This piece closes the gear room of a model servo and carries it on its mounting plate. Datum: the seam; y runs from the case's middle toward the lead.

- Below: a case with lips 1 mm high, 38.26 by 18.06 mm over their outsides, 9.2 mm long at the middle of each end and 6 mm long at y ±12 on the sides, and four 2 mm thread-forming screws at x ±7.8, y ±17.9 that rise 4.7 mm.
- Output shaft at y 10.15: bearing 6 x 12 x 3 mm, underside at 8.6 mm, up to 280 N sideways. Its 4 mm spline, which takes the horn, starts at 12.6 mm.
- Two gear pins at y -0.85 and -9.85, in 4 x 2 mm bushes with undersides at 8.75 mm.
- Wheels: 17.4 mm across at y 10.15, up to 5.4 mm; 14.8 mm across at y -0.85, up to 8.1 mm.
- Plate screws on 10 by 48.6 mm, in rubber mounts with a 4.4 mm neck and 2.6 mm groove that starts level with the seam.
- A 16 by 11.4 mm label on top.

Dust and vibration; 200,000 a year.

One piece has to hold a bearing, two bushes and the mounting ears in true position, 200,000 times a year. That points to injection moulding, and the 280 N on the bearing to glass-filled nylon, PA6-GF30.

The inside is 38.2 by 18 mm at the seam, 0.03 mm a side smaller than the lips, so the 1 mm walls spring over them and centre the piece. The widest wheel still clears the walls by at least 0.2 mm.

The roof rises in steps over the bushes and the bearing, and ends at 12.6 mm, level with the foot of the spline. A horn that seats on the shaft's end clears it by 0.3 mm if its socket is 3.7 mm deep; a socket of 4 mm or more would rub. The bearing's seat is 11.96 mm, a 0.04 mm press, in a boss with 1.2 mm of wall; only the top 0.4 mm of the seat, above the platform, has no more than 0.7 mm. Its shoulder touches the outer ring only. The bushes press into 3.96 mm seats.

The ears are 2.6 mm thick to fill the mounts' groove. Their holes open to the ends so the rubber pushes in, and a rib stiffens each root. Screw holes start at 1.7 mm. Draft is 0.6 degrees on tall walls and 3 on low steps.

The model, in CadQuery:

```python
"""Top case. z runs up from the servo's floor, so the brief's seam lies at z = 27.6; y is the brief's."""

import math
import cadquery as cq

HEIGHT = 44.2
WALL = 1.2
DRAFT, STEEP_DRAFT = 0.6, 3  # degrees: on tall walls, on low steps
CORNER_R, EDGE_R = 0.4, 0.2
ROOT_R = 0.3  # inside corners
LEAD_IN = 0.3  # mouth of the bush seats and screw holes
TOP_SEAM_Z = 27.6
SCREW_X, SCREW_Y = 7.8, 17.9
GEAR_CHAMFER = 0.1


class Teeth:
    def __init__(self, module, count, shift, face, thinning, chamfer=GEAR_CHAMFER):
        self.module, self.count, self.shift = module, count, shift
        self.face, self.thinning, self.chamfer = face, thinning, chamfer


SHIFT = 0.3
FAST, SLOW = 0.03, 0.015  # off each tooth of the fast and the slow meshes; with the play on the pins the output has 1 degree of backlash
WHEEL_1 = Teeth(0.3, 53, -SHIFT, 1.2, FAST)
PINION_1 = Teeth(0.3, 12, SHIFT, 2.5, FAST, 0.4)  # its long chamfer passes under the output wheel's teeth
PINION_2 = Teeth(0.3, 12, SHIFT, 3.1, SLOW)
WHEEL_3 = Teeth(0.3, 48, -SHIFT, 2.2, SLOW)
PINION_3 = Teeth(0.4, 13, SHIFT, 4.7, SLOW)
OUTPUT_WHEEL = Teeth(0.4, 42, -SHIFT, 4.2, SLOW)
END_PLAY, FACE_GAP = 0.25, 0.5  # above each stack, and between wheels that pass each other
PROUD = 0.1  # a thrust face, above what surrounds it
STUB_PRESS = 0.015  # a stub is the end of a pinion that is pressed into its wheel; only its length counts here, for the heights


class Stub:
    def __init__(self, d, pilot_d, length, tip_press=STUB_PRESS, flank_press=STUB_PRESS):
        self.d, self.pilot_d, self.length = d, pilot_d, length
        self.tip_press, self.flank_press = tip_press, flank_press


STUB_1 = Stub(3.7, 3.3, WHEEL_1.face + PROUD)
STUB_3 = Stub(5.5, 4.7, WHEEL_3.face + 4 * PROUD, 0.02, -0.02)  # hard in hard: tight on its ground tips only, and keyed by its flanks


def centres(pinion, wheel):
    return pinion.module * (pinion.count + wheel.count) / 2


OUTPUT_Y = 10.15
CENTRE_Y = OUTPUT_Y - centres(PINION_3, OUTPUT_WHEEL)
SECOND_Y = CENTRE_Y - centres(PINION_2, WHEEL_3)
DECK_Z = 24.8
PINION_1_Z = DECK_Z + 2 * PROUD
PINION_3_Z = PINION_1_Z + STUB_1.length + PINION_1.face
WHEEL_3_Z = PINION_3_Z + PINION_3.face
TOP_BUSH_Z = WHEEL_3_Z + STUB_3.length + END_PLAY
UPPER_BEARING_Z = WHEEL_3_Z + WHEEL_3.face + FACE_GAP


class Bearing:
    def __init__(self, number, bore, d, width, ring_t):
        self.number, self.bore, self.d, self.width, self.ring_t = number, bore, d, width, ring_t


UPPER_BEARING = Bearing("MR126", 6, 12, 3, 0.8)  # open, in the top case: 280 N at worst, static rating 295 N
SEAT_PRESS = 0.04
SEAT_LEAD_IN, RING_RELIEF = 0.2, 0.15
BUSH_L = 2
BUSH_BOSS_D = 6.2
BUSH_SEAT_D = 3.96
SPLINE_L = 4
TOP_W, TOP_L, TOP_WALL = 20, 40.2, 1
SHOULDER_Z, PLATFORM_Z, PAD_Z, BULGE_Z, BOSS_Z = 36.8, 38.8, 39.3, 38.3, 40
CAP_Z = HEIGHT - SPLINE_L
PLATFORM_D, PLATFORM_W, PLATFORM_BLEND_R = 19.6, 17.9, 3
PAD_Y, PAD_L = -8.1, 13.4
LOBE_D, BULGE_D, BOSS_D, CAP_D, SHAFT_HOLE_D = 5, 14, 13.6, 10.6, 6.3
EAR_SPAN, EAR_T, EAR_R = 54.6, 2.6, 1.2
EAR_HOLES_X, EAR_HOLES_Y, EAR_HOLE_D, EAR_SLOT_W = 10, 48.6, 4.4, 2.6  # standard servo mount
EAR_RIB_T, EAR_RIB_H, EAR_BLEND_R = 1.1, 1.5, 0.4
LABEL_W, LABEL_L, LABEL_R, LABEL_T, LABEL_PLAY = 16, 11.4, 1.3, 0.1, 0.1
TOP_BOSS_R, TOP_MOUTH = 2, 0.15  # round the case screws, and the lead-in for the lips


class Screw:
    def __init__(self, d, length, head_d, head_h, pitch, pilot_d):
        self.d, self.length, self.head_d = d, length, head_d
        self.head_h, self.pitch, self.pilot_d = head_h, pitch, pilot_d


CASE_SCREW = Screw(2, 30, 3.2, 1.3, 0.8, 1.7)


def lean(height, draft=DRAFT):
    """How far a drafted wall moves over that height."""
    return height * math.tan(math.radians(draft))


def level(z, y=0):
    return cq.Workplane("XY", origin=(0, y, z))


def corners(z=0):
    """The four case screws."""
    return [(sx * SCREW_X, sy * SCREW_Y, z) for sx in (-1, 1) for sy in (-1, 1)]


def rounded(width, length, radius):
    return cq.Sketch().rect(width, length).vertices().fillet(radius)


def cone(radius, top_radius, height, y=0, z=0):
    """An upright cone that stands on z."""
    return cq.Workplane(obj=cq.Solid.makeCone(radius, top_radius, height, cq.Vector(0, y, z)))


def turned(points, y=0):
    """A round piece from half its section, as (radius, z), about the upright axis at y."""
    return cq.Workplane("XZ", origin=(0, y, 0)).polyline(points).close().revolve(360, (0, 0, 0), (0, 1, 0))


def seat(d, z, depth, lead_in=LEAD_IN):
    """Section of a blind seat with a lead-in; a negative depth goes down."""
    return [(0, z), (d / 2 + lead_in, z), (d / 2, z + math.copysign(lead_in, depth)), (d / 2, z + depth), (0, z + depth)]


def bearing_seat(bearing, z, way):
    """Section of a bearing's seat from its mouth at z, upward (1) or downward (-1). Its shoulder touches the outer ring only."""
    floor_z, relief_r = z + way * bearing.width, bearing.d / 2 - bearing.ring_t
    bore = seat(bearing.d - SEAT_PRESS, z, way * bearing.width, SEAT_LEAD_IN)[:-1]
    return [*bore, (relief_r, floor_z), (relief_r, floor_z + way * RING_RELIEF), (0, floor_z + way * RING_RELIEF)]


def pilot_hole(screw, depth):
    """The cored hole in which a screw forms its thread, from z = 0 upward."""
    radius = screw.pilot_d / 2
    return cone(radius, radius - lean(depth), depth).union(cone(radius + LEAD_IN, 0, radius + LEAD_IN))


ceiling_z, vault_z = SHOULDER_Z - WALL, PLATFORM_Z - TOP_WALL
ear_top_z, pad_end_y = TOP_SEAM_Z + EAR_T, PAD_Y - PAD_L / 2
case = level(TOP_SEAM_Z).placeSketch(rounded(TOP_W, TOP_L, CORNER_R)).extrude(SHOULDER_Z - TOP_SEAM_Z, taper=DRAFT)


# Mounting ears with open holes and soft edges, a blend at the root and a rib each
def in_jaws(edge):
    """The upright edges of the slots in the ears."""
    c = edge.Center()
    return (
        abs(c.z - TOP_SEAM_Z - EAR_T / 2) < EDGE_R
        and abs(c.y) > EAR_HOLES_Y / 2 + WALL
        and abs(c.x) < EAR_HOLES_X / 2 + EAR_SLOT_W
    )


ear_plan = (
    rounded(TOP_W, EAR_SPAN, EAR_R)
    .reset()
    .rarray(EAR_HOLES_X, EAR_HOLES_Y, 2, 2)
    .circle(EAR_HOLE_D / 2, mode="s")
    .reset()
    .rarray(EAR_HOLES_X, EAR_SPAN, 2, 2)
    .rect(EAR_SLOT_W, EAR_SPAN - EAR_HOLES_Y, mode="s")
    .reset()
    .clean()
)
ears = level(TOP_SEAM_Z).placeSketch(ear_plan).extrude(EAR_T, taper=DRAFT)
ears = ears.edges().filter(in_jaws).fillet(CORNER_R)
ears = ears.faces(">Z").edges().fillet(EDGE_R)

root_y = TOP_L / 2 - lean(EAR_T + EAR_BLEND_R)
blend_y, blend_z = root_y + EAR_BLEND_R, ear_top_z + EAR_BLEND_R
mid = EAR_BLEND_R * math.sqrt(0.5)
blend = (
    cq.Workplane("YZ")
    .moveTo(-blend_y, ear_top_z)
    .lineTo(blend_y, ear_top_z)
    .threePointArc((blend_y - mid, blend_z - mid), (root_y, blend_z))
    .lineTo(-root_y, blend_z)
    .threePointArc((-blend_y + mid, blend_z - mid), (-blend_y, ear_top_z))
    .close()
    .extrude(TOP_W / 2 - CORNER_R, both=True)
)
rib_tip, rib_root = EAR_SPAN / 2 - CORNER_R, TOP_L / 2 - CORNER_R
ribs = (
    cq.Workplane("YZ")
    .polyline([(-rib_tip, ear_top_z), (rib_tip, ear_top_z), (rib_root, ear_top_z + EAR_RIB_H), (-rib_root, ear_top_z + EAR_RIB_H)])
    .close()
    .extrude(EAR_RIB_T / 2, both=True)
)
case = case.union(ears).union(blend).union(ribs)

# Platform, label pad with its lobe over the centre pin, bulge and stepped shaft boss
platform_plan = (
    cq.Sketch()
    .push([(0, OUTPUT_Y)])
    .circle(PLATFORM_D / 2)
    .reset()
    .push([(0, (OUTPUT_Y + PAD_Y) / 2)])
    .rect(PLATFORM_W, OUTPUT_Y - PAD_Y)
    .reset()
    .clean()
    .vertices(cq.selectors.BoxSelector((-TOP_W, CENTRE_Y, -1), (TOP_W, OUTPUT_Y - WALL, 1)))
    .fillet(PLATFORM_BLEND_R)
)
platform = level(SHOULDER_Z).placeSketch(platform_plan).extrude(PLATFORM_Z - SHOULDER_Z, taper=STEEP_DRAFT)
case = case.union(platform.faces(">Z").edges().fillet(EDGE_R))
for y, d, z in ((SECOND_Y, BULGE_D, BULGE_Z), (OUTPUT_Y, BOSS_D, BOSS_Z)):
    step = cone(d / 2, d / 2 - lean(z - SHOULDER_Z, STEEP_DRAFT), z - SHOULDER_Z, y, SHOULDER_Z)
    case = case.union(step.faces(">Z").edges().fillet(EDGE_R))
pad = level(SHOULDER_Z, PAD_Y).rect(PLATFORM_W, PAD_L).extrude(PAD_Z - SHOULDER_Z, taper=STEEP_DRAFT)
case = case.union(pad.edges("not <Z").fillet(EDGE_R))
case = case.union(cone(LOBE_D / 2, LOBE_D / 2 - EDGE_R / 2, PAD_Z - PLATFORM_Z, CENTRE_Y, PLATFORM_Z))
case = case.union(cone(CAP_D / 2, CAP_D / 2 - EDGE_R / 2, CAP_Z - BOSS_Z, OUTPUT_Y, BOSS_Z))
label = rounded(LABEL_W + 2 * LABEL_PLAY, LABEL_L + 2 * LABEL_PLAY, LABEL_R + LABEL_PLAY)
case = case.cut(level(PAD_Z, PAD_Y).placeSketch(label).extrude(-LABEL_T))

# Gear room between the screw bosses, and the vault under the platform
room_plan = (
    cq.Sketch()
    .rect(TOP_W - 2 * TOP_WALL, TOP_L - 2 * TOP_WALL)
    .rarray(2 * SCREW_X, 2 * SCREW_Y, 2, 2)
    .circle(TOP_BOSS_R, mode="s")
    .reset()
    .clean()
    .vertices()
    .fillet(2 * ROOT_R)
)
room = level(TOP_SEAM_Z).placeSketch(room_plan).extrude(ceiling_z - TOP_SEAM_Z, taper=DRAFT)
case = case.cut(room.faces(">Z").edges().fillet(ROOT_R))
mouth = case.faces("<Z").val().innerWires()[0]
case = case.newObject(mouth.Edges()).chamfer(TOP_MOUTH)

vault_l = OUTPUT_Y - pad_end_y - WALL
vault = (
    level(ceiling_z - ROOT_R, OUTPUT_Y - vault_l / 2)
    .placeSketch(rounded(PLATFORM_W - 2 * TOP_WALL, vault_l, 2 * ROOT_R))
    .extrude(vault_z - ceiling_z + ROOT_R, taper=STEEP_DRAFT)
)
case = case.cut(vault.faces(">Z").edges().fillet(ROOT_R))
for y, d, z in ((OUTPUT_Y, PLATFORM_D, vault_z), (SECOND_Y, BULGE_D, BULGE_Z - WALL)):
    vault = cone(d / 2 - WALL, d / 2 - WALL - lean(z - ceiling_z, STEEP_DRAFT), z - ceiling_z, y, ceiling_z)
    case = case.cut(vault.faces(">Z").edges().fillet(ROOT_R))
screw_hole = pilot_hole(CASE_SCREW, ceiling_z - TOP_SEAM_Z)
for corner in corners(TOP_SEAM_Z):
    case = case.cut(screw_hole.translate(corner))

# Seats of the upper bearing and the two pin bushes
bush_boss_z = TOP_BUSH_Z + PROUD
for y, d, z in ((OUTPUT_Y, UPPER_BEARING.d + 2 * WALL, UPPER_BEARING_Z), (CENTRE_Y, BUSH_BOSS_D, bush_boss_z), (SECOND_Y, BUSH_BOSS_D, bush_boss_z)):
    case = case.union(cone(d / 2, d / 2 + lean(vault_z - z, STEEP_DRAFT), vault_z - z, y, z))
for y in (CENTRE_Y, SECOND_Y):
    case = case.cut(turned(seat(BUSH_SEAT_D, bush_boss_z, BUSH_L - PROUD), y))
case = case.cut(turned(bearing_seat(UPPER_BEARING, UPPER_BEARING_Z, 1), OUTPUT_Y))
case = case.cut(level(UPPER_BEARING_Z, OUTPUT_Y).circle(SHAFT_HOLE_D / 2).extrude(HEIGHT - UPPER_BEARING_Z))

result = case
```
